- Presses the two copper leaves of a contact fork onto a 2 mm blade, with about 30 N per leaf, for the life of the product.
- Datum: the blade's middle plane and the fork's centreline, at the leaves' contact crest.
- Leaves: 12 mm wide, 1.2 mm thick. Behind the crest, each has a hollow with flanks at 22°; its outside is 3.25 mm from the datum plane, 3 mm above and below the crest.
- Fitted from one side of the fork. A wall then stands 7.6 to 7.8 mm from the centreline on that side; ribs begin 3.8 mm from it on the other.
- Warm: close to copper that carries 63 A.
- Thirteen in each product, 260,000 a year.

Copper relaxes when warm, so the force comes from a steel clip: a U of 0.5 mm strip, pushed over the fork from the side. Its back clears the leaves' edges by about 0.85 mm, and the wall keeps it from working off.

The strip is 6 mm wide. Its edges rest on the flanks of both hollows, so it centres itself on the crest. Each leg bears at the leaf's middle, and its end turns outward as a lead-in for fitting.

The legs are 7.1 mm long and bent 7° further than they sit, which gives 0.87 mm of deflection. With the 8.8 mm back flexing too, that yields about 30 N. At the bend, 30 × 7.1 / 0.25 = 850 MPa, so the strip must be hard-rolled 301 stainless.

The same 7° sets how far the ends turn out, for on the free clip they are 9.4 × tan 7° = 1.15 mm further in than seated. Turned out to 4 mm at the strip's middle line, their inner faces would be 3.76 mm from the blade's middle plane when seated, but at 2.61 mm on the free clip, and would butt against leaves whose outsides are at 3.25 mm. So the ends turn out to 5 mm. Their inner faces are then at 4.81 mm seated and 3.66 mm free, and pass each leaf with 0.4 mm to spare. The ends reach 2.5 mm beyond the centreline, or 3.3 mm if the back is pushed against the leaves' edges, and so stay clear of the ribs.

It is blanked along the grain, so that the bends lie across it, and formed on a multi-slide, which suits the quantity.

The model, in build123d:

```python
"""Backing spring. Drawn as it sits."""

from build123d import *

CLIP_T, CLIP_R, CLIP_W = 0.5, 2, 6
CLIP_PATH = [(-2.3, -5), (-0.5, -3.38), (7.1, -4.4), (7.1, 4.4), (-0.5, 3.38), (-2.3, 5)]  # once rounded, the legs bear 3.25 out, at the leaf's middle


def strip(plane, path, t, r, width):
    """Sheet t thick, bent along its middle line with inside radius r."""
    with BuildSketch(plane) as section:
        with BuildLine():
            FilletPolyline(*path, radius=r + t / 2)
        trace(line_width=t)
    return extrude(section.sketch, width, dir=plane.z_dir)


with BuildPart() as clip:
    strip(Plane.XZ.offset(-CLIP_W / 2), CLIP_PATH, CLIP_T, CLIP_R, CLIP_W)

result = clip.part
```
